One of the two side walls of a demolition arm's outermost section. The pair is 110 mm wide over all. Datum: the inner joint, x along the section, y up.

- Joint tubes, 64 mm outside: (0, 0) and (680, 0).
- Tube for the tool's tilting rockers, 49 mm outside: (595, 5).
- Lifting cylinder, 30 mm pin at (140, -130), up to 56 kN.
- Tilt cylinder, 30 mm pin at (40, 165), up to 43 kN.
- Carried: 70 kg held 1.61 m from the datum, and a 95 kg tool centred at 1.03 m.
- Rubble strikes it daily.
- 300 walls a year.

All five axes are square to one plane, so a single flat plate can carry them without a joint in the load path. It is 10 mm S355, laser-cut. The two cylinder pin holes are bored in line after the section is welded.

Each cylinder pin gets a horn of its own, with a lobe of 36 mm radius below and 32 mm above. Half of 56 kN on a 30 mm pin gives 28,000 / (30 × 10) = 93 MPa bearing pressure.

Past the horns the plate is about 88 mm deep. At x = 300 the load and tool bend the section with about 1.6 kN m. Two such plates alone would see some 63 MPa, less what the pull of the tilt cylinder above them takes off. Pressing down with that cylinder's full 43 kN is harder on them, and is still to be tested.

The joint ends are lobes of 47 and 43 mm radius. Holes for the tubes are 0.4 mm over size, so the tubes slip in for welding. Large radii, 110 and 140 mm, lead the horns into the beam.

The model, in FreeCAD:

```python
"""Third section side."""

import math
import FreeCAD as App
import Part
from FreeCAD import Vector

HORN_PIN_D = 30
ARM_BOSS_OUTSIDE = 64
LINK_BOSS_OUTSIDE = 49
BOSS_PLAY = 0.4  # of a boss in its cut hole, before welding
THIRD_L = 680
HEEL = (140, -130)
THIRD_HORN = (40, 165)
ROCKER_PIVOT = (595, 5)
PLATE_T = 10


def outline(*corners):
    """A face through corners, anticlockwise: (x, y) is sharp, (x, y, r) rounded, ((x, y), r) a lobe round that centre."""
    nodes = [(Vector(*c[0]), c[1], 0) if isinstance(c[0], tuple) else (Vector(*c[:2]), 0, sum(c[2:])) for c in corners]
    sides, edges = [], []
    for (a, lobe_a, _), (b, lobe_b, _) in zip(nodes, nodes[1:] + nodes[:1]):
        lean = math.degrees(math.asin((lobe_a - lobe_b) / (b - a).Length))
        way = App.Rotation(Vector(0, 0, 1), lean).multVec((b - a).normalize())
        out = Vector(way.y, -way.x, 0)
        sides.append([a + out * lobe_a, b + out * lobe_b, way])
    arcs = []
    for (_, lobe, radius), before, after in zip(nodes, sides[-1:] + sides, sides):
        turn = before[2].getAngle(after[2])
        back = radius * math.tan(turn / 2)
        before[1], after[0] = before[1] - before[2] * back, after[0] + after[2] * back
        if lobe or radius:
            rise = (lobe or radius) * (1 - math.cos(turn / 2))
            middle = (before[1] + after[0]) * 0.5 + (before[2] - after[2]).normalize() * rise
            arcs.append([Part.Arc(before[1], middle, after[0]).toShape()])
        else:
            arcs.append([])
    for arc, (a, b, _) in zip(arcs, sides):
        edges += arc + [Part.LineSegment(a, b).toShape()]
    return Part.Face(Part.Wire(edges))


def holes(d, *centres):
    """Cutters for round holes through the plate."""
    return [Part.makeCylinder(d / 2, PLATE_T + 2, Vector(x, y, -1)) for x, y in centres]


side = outline(((0, 0), 47), (HEEL, 36), (275, -44, 140), ((THIRD_L, 0), 43), (150, 44, 110), (THIRD_HORN, 32))
side = side.extrude(Vector(0, 0, PLATE_T))
side = side.cut(
    holes(ARM_BOSS_OUTSIDE + BOSS_PLAY, (0, 0), (THIRD_L, 0))
    + holes(LINK_BOSS_OUTSIDE + BOSS_PLAY, ROCKER_PIVOT)
    + holes(HORN_PIN_D, HEEL, THIRD_HORN)
)

result = side
Part.show(result)
```
